This is the layer between a walking robot's foot and the floor. The robot weighs about 91 kg and at times stands on one foot, on dry indoor floors.

Datum: the foot's centreline, with y rearward.

- It goes under a flat aluminium plate with corners at (±52, −119), (±64, 28), (±81, 280), (±53, 280) and (±46, 343), rounded by 7 to 8 mm except at y = 28.
- The plate has four windows: x ±28, y −80 to −30; x ±30, y −16 to 36; x ±38, y 152 to 209; x ±28, y 254 to 282.
- Eight screw heads, 5.5 mm across, stand 0.9 mm below the plate at (±40, −10), (±54, 40), (±70, 245), (0, 304) and (0, 324). They must stay reachable and off the floor.
- The foot's covers end 0.5 mm below the plate and must not touch the floor.
- 20 a year.

Grip and a little cushioning call for rubber. A flat shape at 20 a year calls for sheet cut to outline by laser, with no die to pay for.

The sheet is 3 mm thick. The screw heads reach 0.9 mm into that thickness and so stay 2.1 mm off the floor. The covers' edges stay 2.5 mm up. The layer is still thin enough to keep the foot steady.

The outline follows the plate, so the robot has the plate's full length of 462 mm to balance on. The four windows repeat those of the plate, since rubber over a hole would carry nothing.

Eight 7 mm holes leave 0.75 mm round each screw head, so the covers come off without peeling the sole.

About 48,000 mm² remain. On one foot that is 91 × 9.81 / 48,000 = 0.02 MPa, so the bond and the rubber are lightly loaded. The sheet is bonded to the plate over its whole face.

CAD program (CadQuery, mm):

```python
"""Sole."""

import cadquery as cq

SOLE_T = 3
SOLE = ((-52, -119), (52, -119), (64, 28), (81, 280), (53, 280), (46, 343), (-46, 343), (-53, 280), (-81, 280), (-64, 28))
FOOT_SCREWS, TOE_SCREWS, SPUR_SCREWS = ((-54, 40), (54, 40), (-70, 245), (70, 245)), ((-40, -10), (40, -10)), ((0, 304), (0, 324))

COVER_SCREWS = FOOT_SCREWS + TOE_SCREWS + SPUR_SCREWS
SOLE_WINDOWS = ((-28, 28, -80, -30, 12), (-30, 30, -16, 36, 12), (-38, 38, 152, 209, 10), (-28, 28, 254, 282, 12))  # x from and to, y from and to, corner radius


def oblong(x0, x1, y0, y1, r):
    """A plate of the sole's thickness with its corners rounded to r."""
    return (
        cq.Workplane("XY")
        .center((x0 + x1) / 2, (y0 + y1) / 2)
        .rect(x1 - x0, y1 - y0)
        .extrude(SOLE_T)
        .edges("|Z")
        .fillet(r)
    )


# outer corners rounded to 8, the inner corners at the spur to 7
sole = (
    cq.Workplane("XY")
    .polyline(SOLE)
    .close()
    .extrude(SOLE_T)
    .edges("|Z and (<X or >X or <Y or >Y)")
    .fillet(8)
    .edges("|Z")
    .edges(cq.selectors.BoxSelector((-54, 279, -1), (54, 281, SOLE_T + 1)))
    .fillet(7)
)

for window in SOLE_WINDOWS:
    sole = sole.cut(oblong(*window))

sole = sole.cut(cq.Workplane("XY").pushPoints(COVER_SCREWS).circle(7 / 2).extrude(SOLE_T))

result = sole
```
